- Closes the underside of a cast aluminium resistor case and keeps its cemented contents, under 0.4 kg, from working loose as the case heats and cools.
- Datum: centre of the case's mounting face.
- Recess: 135 x 57 mm at the mouth with 2.5 mm corners, 2.1 mm deep, its sides closing in by 2°. The seat is a 1.5 mm ledge round the edge, plus five ribs.
- Screws: four countersunk M2.5, 90°, head 5.6 mm, into threads at 103 x 48 mm.
- The case is screwed to a flat steel plate; neither this part nor its screws may touch that plate first.
- Inside, it presses on a fresh silicone layer, and excess must be able to escape at the edge.
- It faces live parts behind insulation, so it must be earthed through its screws.
- Heat: up to 150 °C. 20,000 a year.

The part must conduct to earth, pass heat and expand with an aluminium case, so it is 2 mm aluminium sheet, 5052-H32. It is flat, which suits a piercing and blanking die.

At 134.5 x 56.5 mm it has 0.25 mm of gap all round at the mouth, where excess silicone escapes. Its thickness leaves it 0.1 mm inside the mounting face, so the case seats on the plate first.

The four holes are 3.1 mm, which is 1.55 times the thickness and safe for the punches. They are then countersunk to 5.7 mm, so the 5.6 mm heads end just below the surface. The countersink is 1.3 mm deep and leaves 0.7 mm of straight hole under each head.

CAD program (build123d, mm):

```python
"""Cover. z = 0 is its outer face, 0.1 mm inside the case's mounting face; +z points into the case."""

from build123d import *

WIDTH = 60
BODY_L = 138
WALL = 3
ROOM_R = 2.5
ROOM_L, ROOM_W = BODY_L - 2 * WALL, WIDTH - 2 * WALL
RIB_W, RIB_REACH, RIB_PITCH = 5, 5.5, 103  # the case's ribs: four take the cover's screws, a fifth that of a thermal switch outside the case
COVER_T = 2
COVER_GAP = 0.25
LEDGE = 1.5
REBATE_L = ROOM_L + 2 * LEDGE
REBATE_W = ROOM_W + 2 * LEDGE
COVER_L, COVER_W = REBATE_L - 2 * COVER_GAP, REBATE_W - 2 * COVER_GAP
COVER_GRID = (RIB_PITCH, ROOM_W - 2 * RIB_REACH + RIB_W, 2, 2)
COVER_HOLE_D, COUNTERSINK_D = 3.1, 5.7  # for ISO 10642 M2.5

with BuildPart() as cover:
    with BuildSketch():
        RectangleRounded(COVER_L, COVER_W, ROOM_R)
    extrude(amount=COVER_T)
    with Locations(Plane.XY.reverse()), GridLocations(*COVER_GRID):
        CounterSinkHole(COVER_HOLE_D / 2, COUNTERSINK_D / 2, counter_sink_angle=90)

result = cover.part
```
